- Sends the rearward light of a 2 kW halogen lamp back through its filament, so that the lens in front can use it.
- Datum: centre of the filament.
- Mounting: a flat steel post behind the lamp, 40 mm wide, front face 61.6 mm behind the datum. It has one 4.5 mm hole at filament height for an M4 screw.
- The lamp's bulb is 32 mm in diameter, upright, and reaches 58 mm above the datum. It is lifted out toward the front.
- A heat shield below reaches up to 99 mm under the datum.
- Side room: 108 mm each way.
- It travels with the lamp, so the distances stay fixed. It carries only itself, in strong radiant heat.
- 1,500 a year.

Light returns through its source only from a sphere centred on it, so the dish is spherical with a 62 mm inside radius about the filament. That radius brings its back to the post without a spacer.

It is spun from 0.8 mm pure aluminium, which forms easily and polishes bright.

At 110 mm across, the dish takes in a half-angle of 62 degrees, about a quarter of the lamp's light. Its rim stays 29 mm behind the filament, 13 mm clear of the bulb, so the lamp comes out forward. A flat about 22 mm across, blended on an 8 mm radius, seats on the post with a 4.5 mm hole for the screw. The flat gives up a little of the mirror but saves a separate bracket.

CAD program (CadQuery, mm):

```python
"""Reflector.

Origin: centre of the flat's back, where it meets the post.
z points forward; the filament is at z = 61.6.
"""

from math import asin, cos, sin, sqrt
import cadquery as cq

MIRROR_R, MIRROR_D, MIRROR_FLAT, MIRROR_T = 62, 110, 24, 0.8
MIRROR_DEPTH = sqrt(MIRROR_R**2 - (MIRROR_FLAT / 2) ** 2)
POST_Y = MIRROR_DEPTH + MIRROR_T
HOLE_R = 2.25
BEND_R = 8

# Middle line of the sheet: a flat, a bend and a spherical bowl
radius = MIRROR_R + MIRROR_T / 2
bend_z = MIRROR_T / 2 + BEND_R
bend_x = sqrt((radius - BEND_R) ** 2 - (POST_Y - bend_z) ** 2)

# Angles from straight down, where the bend meets the bowl and at the rim
bend_angle = asin(bend_x / (radius - BEND_R))
rim_angle = asin(MIRROR_D / 2 / radius)
bowl_angle = (bend_angle + rim_angle) / 2


def on_bend(r, angle):
    return (bend_x + r * sin(angle), bend_z - r * cos(angle))


def on_bowl(r, angle):
    return (r * sin(angle), POST_Y - r * cos(angle))


bend_in, bend_out = BEND_R - MIRROR_T / 2, BEND_R + MIRROR_T / 2
bowl_in, bowl_out = MIRROR_R, MIRROR_R + MIRROR_T

result = (
    cq.Workplane("XZ")
    .moveTo(HOLE_R, 0)
    .lineTo(bend_x, 0)
    .threePointArc(on_bend(bend_out, bend_angle / 2), on_bend(bend_out, bend_angle))
    .threePointArc(on_bowl(bowl_out, bowl_angle), on_bowl(bowl_out, rim_angle))
    .lineTo(*on_bowl(bowl_in, rim_angle))
    .threePointArc(on_bowl(bowl_in, bowl_angle), on_bowl(bowl_in, bend_angle))
    .threePointArc(on_bend(bend_in, bend_angle / 2), (bend_x, MIRROR_T))
    .lineTo(HOLE_R, MIRROR_T)
    .close()
    .revolve(360, (0, 0, 0), (0, 1, 0))
)
```
